One extension on each end of a drone's tilting crossbar carries an antenna panel.
- Datum: the crossbar's end face, outward positive, mm.
- The crossbar has a seat 12.3 in diameter and 32 deep, with a 3 mm cross-pin hole at -12.
- The panel's clamp has two eyes, each 12 wide with a 12.2 bore, centred at +6 and +80. Each is held by a 3 mm spring pin and a pinch bolt.
- Both panels must point the same way.
- Wind puts 9 N on the panel, 103 from the bar's axis. A hard landing loads the 0.2 kg panel with 20 g, about 39 N, at +43.
- Rain and sun. 240 a year.

The seat and the eyes both ask for a 12 mm outside diameter, so standard laminate tube fits as it comes. I saw it to length and leave the surface alone; glue fills the 0.3 mm in the seat.

A length of 118 mm puts 31 mm into the crossbar and ends 1 mm beyond the outer eye. The bore is 9 mm. In the hard landing the root sees 39 N x 43 mm = 1.7 N m over a section modulus of 116 mm³, about 14 MPa.

Aim matters more than strength. Wind twists the tube with 9 N x 103 mm = 0.93 N m, and neither glue nor a pinch sets an angle. So three 3 mm pin holes, 19, 37 and 111 mm from the inner end, are drilled in line in one jig. The pins fix crossbar, tube and clamp to each other, and the pinch bolts only take out the play.

The model, in CadQuery:

```python
"""Crossbar end. z = 0 is its inner end and z points outward; the crossbar's end face, the brief's datum, is at z = 31.
BAR_TIP, BAR_PIN_Y and PANEL_Y are measured from the crossbar's middle."""

import cadquery as cq

SPRING_PIN_D = 3
BAR_END_D, BAR_END_BORE, BAR_END_L, BAR_TIP = 12, 9, 118, 231
BAR_PIN_Y = 132
PANEL_Y = 187
CLAMP_PITCH = 74
BAR_END_Y = BAR_TIP - BAR_END_L
BAR_PINS = (BAR_PIN_Y, PANEL_Y - CLAMP_PITCH / 2, PANEL_Y + CLAMP_PITCH / 2)  # through the crossbar, and through both eyes of the clamp

end = cq.Workplane("XY").circle(BAR_END_D / 2).circle(BAR_END_BORE / 2).extrude(BAR_END_L)
pins = (
    cq.Workplane("YZ")
    .pushPoints([(0, y - BAR_END_Y) for y in BAR_PINS])
    .circle(SPRING_PIN_D / 2)
    .extrude(BAR_END_D, both=True)
)

result = end.cut(pins)
```
